Job: keep a slide rule's cursor square as it runs along the rule's lower edge. Origin at the cursor's centre, on the rule's mid-plane.

The edge is painted aluminium at y = -15.5, 2.5 mm thick. A spring on the far side of the cursor draws your part against it with 1.5 N, acting at x = 0.

Two clear windows sandwich the part, their seats at z = ±2.0. Their outline is 29 mm long at y = -15.5 and narrows to 26.5 mm at y = -21.5, with 1.5 mm corners; stay within it. Screws from both sides meet in two knurled brass inserts, 3 mm across and 4 mm long, at (±8.75, -18.7).

Damp air, daily use, 50,000 a year.

Rubbing on painted aluminium under a light load suits nylon, so the bar is moulded in PA6. It fills the windows' outline and is 4 mm thick, so both windows seat on it.

Squareness comes from where it touches. A long straight face that came out slightly convex would rock about its middle, right where the spring pulls. An arc 15 mm long and 0.7 mm deep therefore relieves the centre and leaves a 7 mm land at each end. The spring's line of force falls between the two, and both stay in contact.

The sides have 1° of draft both ways from the mid-plane, so the mould parts there. The guide face falls back only 0.02 mm over the rule's thickness. The gate goes on the outer edge, away from that face.

Two 2.7 mm holes take the inserts, which are set in hot, with 1.85 mm of nylon between each hole and the guide face. A 3 mm hole would be the inserts' own width, so their knurls would have no nylon to melt into and could turn under the screws. The 0.3 mm between the two widths lets the knurls sink 0.15 mm into the nylon all round.

The model, in CadQuery:

```python
"""Guide bar. Relieved in the middle, so that it bears on the rule at its two ends."""

import cadquery as cq

WIDTH = 31
CURSOR_L, CURSOR_END_L, CURSOR_W, CURSOR_R = 29, 26.5, 43, 1.5
BAR_T = 4
BAR_DRAFT = 1
RELIEF_L, RELIEF_DEPTH = 15, 0.7
CURSOR_SCREW_Y, CURSOR_SCREW_PITCH = 18.7, 17.5
GUIDE_BAR_HOLES = [(s * CURSOR_SCREW_PITCH / 2, -CURSOR_SCREW_Y) for s in (-1, 1)]
PAN_D = 2
BUSH_D = PAN_D + 1  # knurled brass insert M2 x 4, takes a screw from each side
BUSH_HOLE = BUSH_D - 0.3  # leaves nylon for the knurls to melt into


def bar_outline():
    return (
        cq.Sketch()
        .segment((-CURSOR_L / 2, -WIDTH / 2), (-CURSOR_END_L / 2, -CURSOR_W / 2))
        .segment((CURSOR_END_L / 2, -CURSOR_W / 2))
        .segment((CURSOR_L / 2, -WIDTH / 2))
        .segment((RELIEF_L / 2, -WIDTH / 2))
        .arc((0, -WIDTH / 2 - RELIEF_DEPTH), (-RELIEF_L / 2, -WIDTH / 2))
        .close()
        .assemble()
        .vertices("<Y")
        .fillet(CURSOR_R)
        .reset()
    )


bar = (
    cq.Workplane("XY")
    .placeSketch(bar_outline())
    .extrude(BAR_T / 2, taper=BAR_DRAFT)
    .mirror("XY", union=True)
    .faces(">Z")
    .workplane(origin=(0, 0, 0))
    .pushPoints(GUIDE_BAR_HOLES)
    .hole(BUSH_HOLE)
)

result = bar
```
